- The moving piece of a check valve in a vacuum gripper. Air drawn upwards lifts it; when the flow stops it must drop and seal, without a spring.
- Datum: top of the seat, z = 0. The seat is a ring of 5 mm inside and 6.4 mm outside.
- Its room is 9.3 mm across, with the roof at z = 4.5. A 5 mm port opens in the middle of the roof and must stay open when the piece is up.
- The open valve should pass nearly as much as the 5 mm hole, 19.6 mm².
- Up to 0.85 bar presses it on the seat.
- Air may carry oil mist and fine dust.
- 3,000 a year, two in each gripper.

Sealing on a bare metal ring under a small pressure wants rubber, and oil mist makes it NBR. It is moulded in one piece with its guides, so nothing has to be bonded.

The disc is 7 mm across, 0.3 mm over the seat's edge all round, and 1.5 mm thick to bridge the 5 mm hole. Three round legs of 2 mm stand at its rim. They reach a 9 mm circle in the 9.3 mm room and so keep the disc centred, while about 24 mm² stays free for air around it.

The legs are 3.3 mm high in all. They meet the roof after 4.5 - 3.3 = 1.2 mm of lift and hold the disc 1.8 mm below the port, so it cannot be sucked shut there. At that lift the gap over the seat is π × 5 × 1.2 = 18.8 mm², close to the area of the hole.

The model, in build123d:

```python
"""Check disc."""

from build123d import *

CHECK_ROOM_D = 9.3
CHECK_ROOM_H = 7.5
SEAT_H = 3
DISC_D, DISC_T, DISC_LUG_D, CHECK_LIFT = 7, 1.5, 2, 1.2
STANDING = (Align.CENTER, Align.CENTER, Align.MIN)

with BuildPart() as disc:
    Cylinder(DISC_D / 2, DISC_T, align=STANDING)
    with PolarLocations((CHECK_ROOM_D - 0.3 - DISC_LUG_D) / 2, 3):  # guide it, and keep it off the port above
        Cylinder(DISC_LUG_D / 2, CHECK_ROOM_H - SEAT_H - CHECK_LIFT, align=STANDING)

result = disc.part
```
